- Design the bulkhead that closes the rear of a small UAV's cabin. It also takes the aircraft's weight when it hangs nose down.
- All places are y right and z up, from the centreline and thrust line.
- Foam shell: a 3 mm groove round the whole section, 146 mm wide at its floor, from z = -77 to 110.
- Frame sides end in tabs 2 mm thick and 16 mm high, at y = ±67, z = -36 and -2.
- Two lugs behind it have tabs 3 mm thick and 20 mm high, at y = ±22, z = 46. Each pulls aft with 17 N at z = 30, and its front edge bears on the bulkhead up to z = 72.
- Two 10 mm pushrod guides pass, slanted by 2.5° and 7.3°, at (17.7, 10.2) and (-14.0, 13.7).
- Cooling air for an 18 cm² outlet, and several leads, pass low down.
- 300 needed a year.

Every neighbour meets this bulkhead in one plane, so I make it a flat 3 mm plywood plate, laser-cut with all slots and holes in one setting. Its edge fills the shell's groove.

Slots have 0.2 mm play for the tabs. Both guide holes are 10.8 mm. A 10.4 mm hole is enough for the right guide, but the left one leans 7.3° and needs 10 / cos 7.3° + 3 × tan 7.3° = 10.47 mm, so that hole would be 0.07 mm too small. At 10.8 mm the left guide has 0.33 mm play.

The largest window, 108 × 60 mm, lies low and gives about 62 cm² for air and leads, well over the outlet's 18 cm². A 30 × 70 mm window above and one of 24 × 48 mm on each side take out more weight.

The lug slots lie between these upper windows, with 5.4 mm of wood on the inner side and 7.4 mm on the outer. Prying of the lug raises the 17 N pull to 27 N at its glued tab, which passes it into these strips and on to the rim.

CAD program (CadQuery, mm):

```python
"""Cabin former. The plate is drawn with x to the right, y up and z aft, from the centreline and thrust line; z = 0 is the middle of its thickness."""

import math
import cadquery as cq

HULL_ROWS = [(180, 78, -82, -47, 55), (225, 81, -86, -51, 60), (255, 83, -88, -53, 65), (305, 85, -90, -55, 92),
             (352, 86, -92, -57, 119), (400, 86, -93, -58, 135), (450, 86, -93, -58, 138), (530, 86, -93, -58, 135),
             (620, 83, -90, -56, 127), (690, 77, -81, -49, 114), (745, 70, -73, -43, 97), (790, 64, -67, -38, 84),
             (850, 56, -60, -33, 74), (950, 41, -48, -25, 60), (1050, 25, -35, -16, 46), (1150, 9, -20, -8, 28)]
SHOULDER_Z, DECK_FULL, BELLY_FULL = 8, 2.4, 3.2
HULL_WALL = 4.5
HULL_GROOVE = 0.5
HATCH_END = 688
PLY = 3
PLAY = 0.2
SIDE_T = 2
SIDE_Y = 67
SIDE_TAB, SIDE_TAB_Z = 16, (-36, -2)
SERVO_TRAY_AT = (640, 0, -9)
SERVO_TRAY_TILT = 4
TAIL_SERVO_Y = 28
LUG_Y = 22
LUG_TAB_Z = 46
LUG_TAB = 20
ELEVATOR_AT = (1152, 0, 11)
RUDDER_AT = (1092, 0, 41)
RUDDER_SWEEP = 16.3
HORN_R = 18
ELEVATOR_HORN_Y, RUDDER_HORN_Y, RUDDER_HORN_TURN = 21, 11, 22
BALL_OFF = 4.5
GUIDE_D = 10
ELEVATOR_SWAY, RUDDER_SWAY = (0, 0.8, -0.3), (0, -1.8, 0)  # a guide lies in the middle of its rod's sway
ARM_R = 12
ARM_Z = 13.5
STOPPER_ROD_Z = 4


def point(frame, x=0, y=0, z=0):
    return cq.Vector(*(frame * cq.Location((x, y, z))).toTuple()[0])


def heading(frame, x=0, y=0, z=0):
    return (point(frame, x, y, z) - point(frame)).normalized()


FLIP = cq.Location((0, 0, 0), (1, 0, 0), 180)
ELEVATOR = cq.Location(ELEVATOR_AT)
FIN = cq.Location((0, 0, 0), (1, 0, 0), 90)
RUDDER_ON_FIN = cq.Location((RUDDER_AT[0], RUDDER_AT[2], 0), (0, 0, 1), -RUDDER_SWEEP)
RUDDER = FIN * RUDDER_ON_FIN
RUDDER_HORN = cq.Location((0, RUDDER_HORN_Y, 0), (0, 0, 1), RUDDER_HORN_TURN) * FLIP
SERVO_TRAY = cq.Location(SERVO_TRAY_AT, (0, 1, 0), -SERVO_TRAY_TILT)


def rod_line(servo, arm_side, horn, ball_side):
    """A point on the pushrod between a servo and a horn, and the rod's direction."""
    arm = servo * cq.Location((0, 0, 0), (0, 0, 1), 90 * arm_side)
    pivot, centre, axis = point(arm, ARM_R, 0, ARM_Z), point(horn, 0, ball_side * BALL_OFF, HORN_R), heading(servo, z=1)
    aim = (centre - pivot).normalized()
    square = (axis - aim * aim.dot(axis)).normalized()
    dip = math.degrees(math.asin(STOPPER_ROD_Z / (centre - pivot).Length))
    stopper = cq.Location(cq.Plane(pivot, aim, square)) * cq.Location((0, 0, 0), (0, 1, 0), dip)
    return point(stopper, z=STOPPER_ROD_Z), heading(stopper, x=1)


LINKAGES = {"elevator": rod_line(SERVO_TRAY * cq.Location((0, TAIL_SERVO_Y, 0)), -1,
                                 ELEVATOR * cq.Location((0, ELEVATOR_HORN_Y, 0)), 1),
            "rudder": rod_line(SERVO_TRAY * cq.Location((0, -TAIL_SERVO_Y, 0)), 1, RUDDER * RUDDER_HORN, -1)}


def guide_holes(x):
    """Where the pushrod guides cross the former at x."""
    places = []
    for name, sway in (("elevator", ELEVATOR_SWAY), ("rudder", RUDDER_SWAY)):
        start, way = LINKAGES[name]
        start = start + cq.Vector(*sway)
        places.append((start + way * ((x - start.x) / way.x)).toTuple()[1:])
    return places


def faired(rows, x):
    """The row at x, on curves that pass through the given rows and never overshoot them."""
    rates = [[(v - u) / (b[0] - a[0]) for u, v in zip(a, b)] for a, b in zip(rows, rows[1:])]
    slopes = [rates[0], *([2 * p * q / (p + q) if p * q > 0 else 0 for p, q in zip(a, b)] for a, b in zip(rates, rates[1:])), rates[-1]]
    k = min(max(sum(row[0] <= x for row in rows) - 1, 0), len(rows) - 2)
    step = rows[k + 1][0] - rows[k][0]
    t = (x - rows[k][0]) / step
    return [(1 + 2 * t) * (1 - t) ** 2 * a + t * (1 - t) ** 2 * step * p + t * t * (3 - 2 * t) * b + t * t * (t - 1) * step * q
            for a, b, p, q in zip(rows[k], rows[k + 1], slopes[k], slopes[k + 1])]


def arch(half, foot, rise, full, steps=12):
    """Half a superellipse from (half, foot) over to (-half, foot)."""
    turns = [math.pi * k / steps for k in range(steps + 1)]
    reach = [(abs(math.cos(t)) ** full + abs(math.sin(t)) ** full) ** (-1 / full) for t in turns]
    points = [cq.Vector(half * r * math.cos(t), foot + rise * r * math.sin(t), 0) for t, r in zip(turns, reach)]
    ends = [cq.Vector(0, way * rise * math.pi / steps, 0) for way in (1, -1)]
    return cq.Edge.makeSpline(points, tangents=ends, parameters=list(range(steps + 1)), scale=False)


def section(rows, x, inset=0):
    """The outline of the fuselage's cross-section at x, lying flat."""
    _, half, keel, chine, crown = faired(rows, x)
    half -= inset
    heights = [chine + (SHOULDER_Z - chine) * k / 5 for k in range(6)]
    left, right = (cq.Edge.makeSpline([cq.Vector(side * half, z, 0) for z in heights[::side]], parameters=list(range(6)))
                   for side in (-1, 1))
    return cq.Wire.assembleEdges([arch(half, SHOULDER_Z, crown - inset - SHOULDER_Z, DECK_FULL), left,
                                  arch(-half, chine, keel + inset - chine, BELLY_FULL), right])


def window(length, width, radius):
    return cq.Sketch().rect(length, width).vertices().fillet(radius).reset()


def pair(x, *ys):
    return [(side * x, y) for y in ys for side in (-1, 1)]


x = HATCH_END + PLY / 2
profile = (
    cq.Sketch()
    .face(section(HULL_ROWS, x, HULL_WALL - HULL_GROOVE))
    .clean()
    # slots for tabs
    .push(pair(SIDE_Y, *SIDE_TAB_Z)).rect(SIDE_T + PLAY, SIDE_TAB + PLAY, mode="s").reset()
    .push(pair(LUG_Y, LUG_TAB_Z)).rect(PLY + PLAY, LUG_TAB + PLAY, mode="s").reset()
    .push(guide_holes(x)).circle((GUIDE_D + 4 * PLAY) / 2, mode="s").reset()  # room for the left guide's slant through the plate
    .push([(0, -34)]).face(window(108, 60, 18), mode="s").reset()
    .push([(0, 60)]).face(window(30, 70, 10), mode="s").reset()
    .push(pair(43, 36)).face(window(24, 48, 10), mode="s").reset()
)
former = cq.Workplane("XY").placeSketch(profile).extrude(PLY / 2, both=True)

result = former
```
